The shaft joins the turning bell of a drone motor to its propeller and runs in two bearings. Datum: the motor's mounting face, z up.

- Bearings, bore 4 mm, inner rings 5.6 mm outside, at z 1.5 to 5.5 and 11 to 15. The shaft must slide into them by hand.
- Below the lower bearing come a 0.5 mm washer and an O-ring 0.8 mm high when fitted, held by a bought M3 x 5 screw with a 6 mm head. They preload the bearings.
- Bell hub: bore 5.2 mm, from z 16.2 to 20.3, to sit tight and square. It goes on from above.
- Propeller: 5.1 mm bore, seated at z 20.3, 7 mm thick, under an M5 nut 7.1 mm high.

It turns at 22,000 rpm and lifts 24 N. The bell drives the clamped propeller directly through its seat. Propeller strikes try to bend the shaft. 20,000 a year.

Strikes and bearing fits call for a hard, straight shaft, so it is turned from stainless steel 420, hardened and then ground.

The journal is 3.99 mm, 0.01 mm under the bearing bore, and slides in. Above it a 5.4 mm shoulder rests on the upper bearing's inner ring. A 6 mm collar then stops the bell hub at z 16.2, and a 5.23 mm seat presses into the hub's 5.2 mm bore. In plain inner corners at z 15 and 16.2, grinding would leave a radius that holds the bearing ring and the hub off their stops. So each corner has a relief groove in the smaller diameter, 0.5 mm wide and 0.1 mm deep. It is turned before hardening, with a tool nose radius of at most 0.1 mm, which stays within the groove's depth. The hub still grips 2.8 mm of seat. The groove at z 15 leaves a diameter of 3.79 mm, which is 14% weaker in bending than the full journal.

The propeller end is 5 mm, threaded M5 from z 25.5 up. The thread starts 1.8 mm below the hub's top, so the nut can pull down fully. The shaft ends at z 34.5, just through the nut.

The lower end is tapped M3 for 6.5 mm. Lift hangs on the thin wall there: 24 N over 5.4 mm² is 4.4 MPa. A 2 mm bore, 12 mm deep from the top, saves a little mass.

CAD program (FreeCAD, mm):

```python
"""Motor shaft."""

import FreeCAD as App
import Part
from FreeCAD import Vector

COLUMN_H = 15
BEARING_BORE = 4
LOW_BEARING_Z = 1.5
RING_Z = 5.6
RING_H = 10
CAP_Z = RING_Z + RING_H
CAP_FLOOR = 0.6
SEAT_Z = 20.3
PRESS = 0.03
CAP_BORE = 5.2
JOURNAL_D, COLLAR_D, SHOULDER_D, SHOULDER_H = BEARING_BORE - 0.01, 6, 5.4, 0.4  # the journal slides in the bearings, which the O-ring preloads
RELIEF_W, RELIEF_DEPTH = 0.5, 0.1  # the grinding wheel runs out here, so that bearing ring and hub reach their stops
PROP_SHAFT_D = 5
SHAFT_TOP = 34.5
SHAFT_BORE = 2
SHAFT_BORE_DEPTH = 12
END_THREAD = 6.5
SHIM_T, O_RING_FITTED = 0.5, 0.8
SHAFT_END = LOW_BEARING_Z - SHIM_T - O_RING_FITTED


def turned(points):
    """The half section (radius, height) of a round piece."""
    corners = [Vector(r, 0, z) for r, z in points]
    return Part.Face(Part.makePolygon(corners + corners[:1]))


COLLAR_TOP = CAP_Z + CAP_FLOOR
SHAFT_LOWER = [(JOURNAL_D / 2 - 0.15, SHAFT_END), (JOURNAL_D / 2, SHAFT_END + 0.4), (JOURNAL_D / 2, COLUMN_H - RELIEF_W), (JOURNAL_D / 2 - RELIEF_DEPTH, COLUMN_H - RELIEF_W), (JOURNAL_D / 2 - RELIEF_DEPTH, COLUMN_H), (SHOULDER_D / 2, COLUMN_H), (SHOULDER_D / 2, COLUMN_H + SHOULDER_H), (COLLAR_D / 2, COLUMN_H + SHOULDER_H), (COLLAR_D / 2, COLLAR_TOP)]
SHAFT_UPPER = [((CAP_BORE + PRESS) / 2 - RELIEF_DEPTH, COLLAR_TOP), ((CAP_BORE + PRESS) / 2 - RELIEF_DEPTH, COLLAR_TOP + RELIEF_W), ((CAP_BORE + PRESS) / 2, COLLAR_TOP + RELIEF_W), ((CAP_BORE + PRESS) / 2, SEAT_Z - 0.8), (PROP_SHAFT_D / 2, SEAT_Z - 0.3), (PROP_SHAFT_D / 2, SHAFT_TOP - 0.5), (PROP_SHAFT_D / 2 - 0.5, SHAFT_TOP)]
END_HOLE = END_THREAD + 2

top, low = SHAFT_TOP - SHAFT_BORE_DEPTH, SHAFT_END + END_HOLE
section = turned([(1.5, SHAFT_END), *SHAFT_LOWER, *SHAFT_UPPER, (SHAFT_BORE / 2, SHAFT_TOP), (SHAFT_BORE / 2, top), (0, top - 0.36),
                  (0, low + 0.45), (1.25, low), (1.25, SHAFT_END + END_THREAD), (1.5, SHAFT_END + END_THREAD)])
shaft = section.revolve(Vector(0, 0, 0), Vector(0, 0, 1), 360)

result = shaft
Part.show(result)
```
